Between the base and the top of a serving robot runs a plastic collar with no visible screws. Six of these parts stand inside it on a steel plate. They guide one cover down and hold the collar, and four of them locate the skins above.

Heights are from the plate's top.
- Plate: 5 mm thick, 4.5 mm hole, open from below for an M4 × 12 screw.
- Skirt: lowered over the part at assembly through an 11 mm hole, and resting at 3 to 6 mm.
- Gasket: foam, squeezed to 3 mm between plate and skirt; it closes round the part.
- Collar: snaps sideways onto four of the six at 6 mm, through a slot 8.6 mm wide into a round seat of 10.2 mm; its ends bear on the other two. It reaches up to 53.4 mm.
- Skins: their 3 mm thick forks lie at 54 mm and slide in sideways round the same four parts. Their slots are 6.2 mm wide.
- Forces: hand forces only. Spilt liquid may reach it, and electrics lie under the plate, so the screw is sealed.
- 6,000 a year, all alike.

The collar's seat asks for a 10 mm round, which the slot must spread by 1.4 mm to pass. That is the snap. The same 10 mm runs through the skirt's hole with 0.5 mm all round, so the pillars guide it down.

At 54 mm the bar steps to a 5 mm spigot. The skins' forks rest on the step, and their slots have 0.6 mm to each side. The spigot is 6 mm high, twice the fork's thickness, so a fork doesn't ride over it. A 1 mm chamfer finishes its top.

The foot has an M4 thread 11 mm deep, of which the screw uses 7 mm.

Aluminium 6061-T6 bar doesn't rust where soup may run, and is stiff enough for hand forces. It is sawn to 60 mm, turned at one end and tapped at the other.

The part in build123d (millimetres):

```python
"""Pillar. Six of them guide the skirt and hold the collar; the spigots of four locate the skins' lower ends."""

import math
from build123d import *

WALL = 3
SKIRT_TOP = 395
LOOP_BOTTOM = 443
STANDOFF_H = 8
PILLAR_D = 10
PILLAR_THREAD = 11
PILLAR_DRILLED = 15
SPIGOT = (5, 6)
WAIST_T = 5
CHAMFER = 0.5
ON_FLOOR = (Align.CENTER, Align.CENTER, Align.MIN)


def tan(degrees):
    return math.tan(math.radians(degrees))


WAIST_Z = SKIRT_TOP - WALL - STANDOFF_H  # the skirt lies on standoffs, which leave its gasket 3 mm
WAIST_TOP = WAIST_Z + WAIST_T
PILLAR_L = LOOP_BOTTOM - WAIST_TOP


def lathed(*profile):
    """The solid of revolution of a half section of (radius, z)."""
    with BuildPart() as body:
        with BuildSketch(Plane.XZ):
            Polygon(*profile, align=None)
        revolve(axis=Axis.Z)
    return body.part


def tapped(d, pitch, thread, depth):
    """The room of a blind tapped hole from z = 0 upward, with the drill's point."""
    core = (d - pitch) / 2
    return lathed((0, 0), (d / 2, 0), (d / 2, thread), (core, thread), (core, depth), (0, depth + core / tan(59)))


with BuildPart() as bar:
    Cylinder(PILLAR_D / 2, PILLAR_L, align=ON_FLOOR)
    Cylinder(SPIGOT[0] / 2, PILLAR_L + SPIGOT[1], align=ON_FLOOR)
    chamfer(bar.edges().group_by(Axis.Z)[-1], 2 * CHAMFER)
    add(tapped(4, 0.7, PILLAR_THREAD, PILLAR_DRILLED), mode=Mode.SUBTRACT)

result = bar.part
```
